- Last mechanical limit for the turning of a robot's turret, if its control fails.
- Datum: the turret's vertical axis.
- Held in a fixed steel block with a radial 22 mm reamed bore, from 152 to 186 mm off the axis. An M8 set screw presses on it from above, halfway along the bore.
- Struck from either side by a lug on the turret, which sweeps from 110 to 120 mm off the axis. The turret's neck itself has a radius of 110 mm.
- Must stay straight under the drive's peak torque of 1030 N m.
- Must absorb a full-speed hit, estimated at 315 J, before the lug breaks; it may be spoiled by that and is changed from outside.
- 300 a year, plus spares.

This pin is meant to bend. I turn it from drawn C45 bar and leave it soft, because a hardened one could snap.

Its shank is 74 mm long, so the tip stands 112 mm off the axis: 2 mm clear of the neck and 8 mm into the lug's path. The diameter of 21.97 mm slides into the bore.

Peak torque gives 1030 / 0.112 = 9.2 kN at the tip, 40 mm from the block. Over a section modulus of 1041 mm³ that is 353 MPa, below the 410 MPa at which drawn bar yields. Fully yielded, the pin resists with about 18 kN, so 315 J folds it by some 17 mm. That has to be tested.

A head 25 mm across and 5 mm thick sets its depth and gives a grip for drawing it out. That works only while the pin is straight: once folded, it can't pass the bore, which leaves it just 0.03 mm of play. The bent end must first be sawn off flush with the block's inner face, in the 42 mm between block and neck. Then the set screw is loosened and the stub drawn out by its head. The pin yields some way into the bore too, so the stub may stick. In that case its head is drilled and tapped M10, and a screw pulls it out over a bridge that stands on the block's outer face.

The model, in OpenSCAD:

```openscad
/* J1 stop pin. Its axis is z, pointing away from the turret; z = 0 is the underside of the head, 186 mm off the turret's axis. */

$fn = 96;

FIT = 0.03;
LEAD = 0.5;

STOP_PIN_D = 22;
STOP_PIN_R = 112;
STOP_PIN_HEAD = [25, 5];  // diameter, height
HOLDER_Y = 152;
HOLDER_DEPTH = 34;
STOP_PIN_LENGTH = HOLDER_Y + HOLDER_DEPTH - STOP_PIN_R;

shank_r = (STOP_PIN_D - FIT) / 2;
head_r = STOP_PIN_HEAD[0] / 2;
head_h = STOP_PIN_HEAD[1];

// (radius, z) points, with the outside corners chamfered
STOP_PIN_PROFILE = [
    [0, -STOP_PIN_LENGTH],
    [shank_r - LEAD, -STOP_PIN_LENGTH],
    [shank_r, -STOP_PIN_LENGTH + LEAD],
    [shank_r, 0],
    [head_r - LEAD, 0],
    [head_r, LEAD],
    [head_r, head_h - LEAD],
    [head_r - LEAD, head_h],
    [0, head_h]
];

module pin() {
    rotate_extrude()
        polygon(STOP_PIN_PROFILE);
}

pin();
```
